This housing covers a live vacuum feedthrough on the air side of a furnace's flange and holds the power socket. There are two on each furnace, 120 a year. Datum: the tops of six M4 screw heads, 7 mm across on a 27 mm circle, which clamp the vacuum joint and must not be loosened to remove the housing.

- Behind the datum: a ring under the heads, 34.9 mm across, with an M2.5 thread pointing outwards 7 mm back, in line with the two pins. The feedthrough's flange, 34 mm across, lies 10 to 17.5 mm back and should be covered to within 0.5 mm of its end.
- Ahead: live contacts reach 5.8 mm from the axis, at up to 65 V.
- Socket: M18 x 1 with two flats 16.5 mm apart, parallel to the line of the pins. Its 22 mm shoulder bears from inside at 43.2 mm. A 25 mm washer, 1 mm thick, and a 5 mm nut go on outside; the thread ends at 53.7 mm.
- The socket is already on its pins when the housing slides over, and must not turn.
- Air, with bakes at 200 °C.

The housing has to slide over a socket that is already connected, so it is one open-backed shell, turned from 304 stainless steel, which stands the bake.

A 35 mm bore passes over the screw heads, the ring and the feedthrough's flange. It steps down to 25 mm, and the step sits on the heads, overlapping each by 4.5 mm. That sets the height without loosening the vacuum joint. One 2.9 mm hole in the skirt, 7 mm behind the step, takes an M2.5 screw into the ring.

The 25 mm bore lets the socket's 22 mm shoulder through and stays 6.7 mm from the live contacts. The end wall is 2.5 mm thick. With a 1 mm washer and the 5 mm nut it uses 8.5 of the thread's 10.5 mm.

The socket's hole is 18.2 mm, milled with flats 16.6 mm apart, so the socket cannot turn as its nut is tightened. Outside, the shell narrows from 38 to 29.5 mm. Its chamfered end keeps a 25.5 mm flat for the washer.

CAD program (build123d, mm):

```python
"""Power housing, from its open end at z = 0 toward the socket. The datum, the screw heads' tops, lies at z = 17.3.

HOUSING_Z, FEEDTHROUGH_Z, CARRIER_Z and HEADS_Z count from the back of the furnace's flange instead, and HEADS_Z
leaves out the ring under the heads.
"""

from build123d import *

MINI_T = 7.5
MINI_SCREW = 4
MINI_GAP = 0.3
EDGE = 0.5
CLEAR = {2.5: 2.9, 3: 3.4, 4: 4.3}  # holes for screws and studs
PORT_L = 17
HOUSING_Z, HOUSING_L, HOUSING_D, NECK_D, NECK_CHAMFER = 17.5, 63, 38, 29.5, 2
SHOULDER_FROM, SHOULDER_TO, HOUSING_THREAD = 24.5, 30, 2.5
HOUSING_BORE, NECK_BORE, HOUSING_END = 35, 25, 2.5
CARRIER_T = 6
PANEL_HOLE, PANEL_FLATS = 18.2, 16.6  # cut-out for a size 3 socket, M18 x 1
FEEDTHROUGH_Z = PORT_L + MINI_GAP
HEADS_Z = FEEDTHROUGH_Z + MINI_T + MINI_SCREW
CARRIER_Z, SKIRT_L = FEEDTHROUGH_Z + MINI_T, HEADS_Z + CARRIER_T - HOUSING_Z
HOUSING_SCREW_Z = CARRIER_Z + CARRIER_T / 2 - HOUSING_Z
UP = (Align.CENTER, Align.CENTER, Align.MIN)


def radial(r, z, angle=0):
    """A place whose z points away from the axis."""
    return Rot(Z=angle) * Pos(r, 0, z) * Rot(Y=90)


def cross_hole(d, z, r0, r1, angles=(0,)):
    with Locations(*[radial(r0, z, a) for a in angles]):
        Cylinder(d / 2, r1 - r0, align=UP, mode=Mode.SUBTRACT)


def turned(points, mode=Mode.ADD):
    """Revolves an outline of (diameter, z) points."""
    with BuildSketch(Plane.XZ) as section:
        Polygon(*[(d / 2, z) for d, z in points], align=None)
    revolve(section.sketch, Axis.Z, mode=mode)


HOUSING_OUTSIDE = [(HOUSING_D - 2 * EDGE, 0), (HOUSING_D, EDGE), (HOUSING_D, SHOULDER_FROM), (NECK_D, SHOULDER_TO),
                   (NECK_D, HOUSING_L - NECK_CHAMFER), (NECK_D - 2 * NECK_CHAMFER, HOUSING_L)]
HOUSING_INSIDE = [(HOUSING_BORE, 0), (HOUSING_BORE, SKIRT_L), (NECK_BORE, SKIRT_L), (NECK_BORE, HOUSING_L - HOUSING_END)]

with BuildPart() as housing:
    turned([*HOUSING_OUTSIDE, (0, HOUSING_L), (0, HOUSING_L - HOUSING_END), *HOUSING_INSIDE[::-1]])
    with BuildSketch(Plane.XY.offset(HOUSING_L)):
        Circle(PANEL_HOLE / 2)
        Rectangle(PANEL_FLATS, NECK_D, mode=Mode.INTERSECT)
    extrude(amount=-HOUSING_END, mode=Mode.SUBTRACT)
    cross_hole(CLEAR[HOUSING_THREAD], HOUSING_SCREW_Z, 0, HOUSING_D, [90])

result = housing.part
```
